Design the bracket that joins a crawler's floor to the block carrying one track's sliders. Two per crawler, ten a year, in sea water; it must flood and drain.

Use x from the block's middle, y outward from the crawler's middle and z up from the axle line. The floor is 6 mm thick, with its top at z -16 and its edge at y 140. Screws of 3 x 16 come up through it at x ±79, y 97 and x ±35, y 130. A window in it spans x ±60, y 95 to 119.

The block's inner face is at y 153, 134 mm long and centred on z 0. Four screws come through it at x ±19 and ±49.5, z 0, and reach 8 mm past the face. Spring frames lie on that face above z 5.5 and below z -5.5, with screw heads in to y 146. The load is 54 N at y 160, or 110 N if the crawler stands on one track.

The bracket must climb from the floor to the axle line and pass between two springs. I print it in PETG, flange down, with supports under the tongue.

The flange is 6 mm thick and 172 mm long, which spreads the floor screws. From it a ramp rises to a tongue 10 mm high, which fits between the springs with 0.5 mm on each side. The tongue takes the block's four screws in 9 mm deep pilot holes.

With 110 N acting 14 mm from its root, the tongue is stressed to under 1 MPa, so its height is set by the room. The ramp slopes off at both ends.

Four pockets from below leave walls of 2 mm or more and solid material at the ramp's screws. They open over the floor's window, so water drains freely. With closed roofs they would not flood: about 21 ml of air would stay in each bracket. So each pocket has a 4 mm air hole straight up through the ramp, beside its roof's highest edge, at x ±15.5 and ±46.5, y 135.

The model, in FreeCAD:

```python
"""Block foot."""

import FreeCAD as App
import Part
from FreeCAD import Vector

SIDES = (-1, 1)
UP = Vector(0, 0, 1)
DOWN = Vector(0, 0, -1)
OUT = Vector(0, 1, 0)
AFT = Vector(1, 0, 0)
PILOT = 2.4
LONG = 16
SKIN = 2.4
AIR_HOLE, AIR_HOLE_Y = 4, 135
TRACK_Y = 160
BLOCK_L = 134
RAIL_W = 14
BLOCK_SEAT = 8
BLOCK_SCREW_X = (-49.5, -19, 19, 49.5)
FOOT_L, FOOT_Y, FOOT_T, RAMP_Y, FOOT_TONGUE = 172, 90, 6, 120, 10
FOOT_POCKETS = [(-53, -40), (-30, -1), (1, 30), (40, 53)]
FLOOR_Z = -16
FLOOR_T = 6
FLOOR_Y = 140
UNDER = FLOOR_Z - FLOOR_T

FLANGE_SCREW_XY, RAMP_SCREW_XY = ([(s * x, y) for s in SIDES] for x, y in ((79, 97), (35, 130)))


def outline(*points):
    """The flat face with these corners."""
    return Part.Face(Part.makePolygon([*points, points[0]]))


def holes(points, way, d, depth):
    """Holes that open towards `way` at each point and go `depth` below it."""
    return [Part.makeCylinder(d / 2, depth, point, -way) for point in points]


def from_below(points):
    return [Vector(x, y, UNDER) for x, y in points]


face, top, tongue = TRACK_Y - RAIL_W / 2, FLOOR_Z + FOOT_T, FOOT_TONGUE / 2

profile = [(FOOT_Y, FLOOR_Z), (FLOOR_Y, FLOOR_Z), (face - 7, -tongue), (face, -tongue), (face, tongue), (face - 10, tongue), (RAMP_Y, top), (FOOT_Y, top)]
foot = outline(*[Vector(-FOOT_L / 2, y, z) for y, z in profile]).extrude(AFT * FOOT_L)

cuts = []
for s in SIDES:  # the ramp slopes off at both ends
    end = [(s * (BLOCK_L / 2 - 11), tongue), (s * BLOCK_L / 2, top), (s * FOOT_L / 2, top), (s * FOOT_L / 2, tongue)]
    cuts.append(outline(*[Vector(x, FOOT_Y, z) for x, z in end]).extrude(OUT * (face - FOOT_Y)))
foot = foot.cut(cuts)

pocket = [(FOOT_Y + SKIN, FLOOR_Z), (FLOOR_Y - SKIN, FLOOR_Z), (FLOOR_Y - SKIN, -2), (RAMP_Y + 1, top - SKIN), (FOOT_Y + SKIN, top - SKIN)]
foot = foot.cut([outline(*[Vector(a, y, z) for y, z in pocket]).extrude(AFT * (b - a)) for a, b in FOOT_POCKETS])

foot = foot.cut(holes([Vector((a + b) / 2, AIR_HOLE_Y, tongue) for a, b in FOOT_POCKETS], UP, AIR_HOLE, tongue - FLOOR_Z))  # the pockets' air leaves through the ramp
foot = foot.cut(holes(from_below(FLANGE_SCREW_XY + RAMP_SCREW_XY), DOWN, PILOT, 2 * LONG))
foot = foot.cut(holes([Vector(x, face, 0) for x in BLOCK_SCREW_X], OUT, PILOT, LONG - BLOCK_SEAT + 1))

result = foot.removeSplitter()
Part.show(result)
```
